- Turns a shaft's rotation into the lift of one pipetting tip, and slides along that shaft at up to 400 mm/s as the head travels.
- Datum: the middle of its pocket, on the shaft's axis; y to the rear.
- The stainless rack has module 0.5 teeth, 20° pressure angle, 6 mm wide. Its pitch line passes 5 mm from the axis.
- Pocket: 12 mm in diameter, y -3.1 to 3.1. Bearing bores of 8.05 mm lie in front (y -11.3 to -3.1) and behind (3.1 to 6.5). The front one is in a bronze bush, 12 mm outside, which is pressed in after the pinion. Nothing may stand out of either end.
- The shaft is 4.5 mm square stainless steel, pushed in from the front over half a metre, so it arrives a little off centre.
- The rack pushes with 30 N, and 70 N at a stall.
- Backlash small; no regular oiling.
- 1,600 a year.

A pitch line 5 mm from the axis at module 0.5 means 20 teeth, 11 mm over the tips. Brass C360 cuts cleanly and slides well on stainless steel with little oil.

Both journals are turned in one chucking, so they share an axis. Then the square is broached and the teeth are hobbed. The journals are 8 mm and the tooth roots 8.75 mm, so the hob runs out over them without touching.

The teeth are 6 mm wide, which leaves 0.1 mm at each end of the pocket. At a stall they bear 70 / (6 x 0.5 x 0.32) = 73 MPa. The journals end 0.2 mm inside the outer faces.

The hole is 4.55 mm square, so that the pinion slides; this costs 2 x 0.05 / 4.5 x 5 = 0.11 mm of play at the teeth. Its corners leave 0.8 mm of wall in the journal. A countersink with a 6.8 mm mouth at the front guides the arriving shaft in.

The part in CadQuery (millimetres):

```python
"""Pinion. About the middle of its teeth, with z to the rear along the shaft, which is the brief's y; a tooth is centred on +x, and the shaft enters by the countersunk end."""

import math
import cadquery as cq

SHAFT_AF = 4.5
CAGE_Y = (-11.3, 6.5)
GUIDE_PLAY = 0.05
MODULE = 0.5
PINION_TEETH = 20
PINION_W = 6
BACKLASH = 0.05
HUB_D = 8
PINION_MOUTH = 6.8
PINION_R = MODULE * PINION_TEETH / 2


def polar(r, degrees):
    return r * math.cos(math.radians(degrees)), r * math.sin(math.radians(degrees))


def countersink(point, d, mouth):
    """A 90 degree cone from the diameter mouth down to the hole d."""
    return cq.Workplane(obj=cq.Solid.makeCone(mouth / 2, d / 2, (mouth - d) / 2, pnt=cq.Vector(*point)))


base, tip, root = PINION_R * math.cos(math.radians(20)), PINION_R + MODULE, PINION_R - 1.25 * MODULE
involute = lambda r: math.degrees(math.tan(math.acos(base / r)) - math.acos(base / r))
half = lambda r: math.degrees((math.pi * MODULE / 2 - BACKLASH) / (2 * PINION_R)) + involute(PINION_R) - involute(r)

pitch = 360 / PINION_TEETH
middle = PINION_R + MODULE / 5
outline = cq.Workplane("XY").moveTo(*polar(root, -half(base)))
for i in range(PINION_TEETH):
    a = i * pitch
    outline = (
        outline.lineTo(*polar(base, a - half(base)))
        .threePointArc(polar(middle, a - half(middle)), polar(tip, a - half(tip)))
        .threePointArc(polar(tip, a), polar(tip, a + half(tip)))
        .threePointArc(polar(middle, a + half(middle)), polar(base, a + half(base)))
        .lineTo(*polar(root, a + half(base)))
        .threePointArc(polar(root, a + pitch / 2), polar(root, a + pitch - half(base)))
    )
teeth = outline.close().extrude(PINION_W / 2, both=True)

hub = (
    cq.Workplane("XY", origin=(0, 0, CAGE_Y[0] + 0.2))
    .circle(HUB_D / 2)
    .extrude(CAGE_Y[1] - CAGE_Y[0] - 0.4)
)
bore = (
    cq.Workplane("XY")
    .rect(SHAFT_AF + GUIDE_PLAY, SHAFT_AF + GUIDE_PLAY)
    .extrude(-CAGE_Y[0], both=True)
)

result = (
    teeth.union(hub)
    .cut(bore)
    .cut(countersink((0, 0, CAGE_Y[0] + 0.2), SHAFT_AF - 0.5, PINION_MOUTH))
)
```
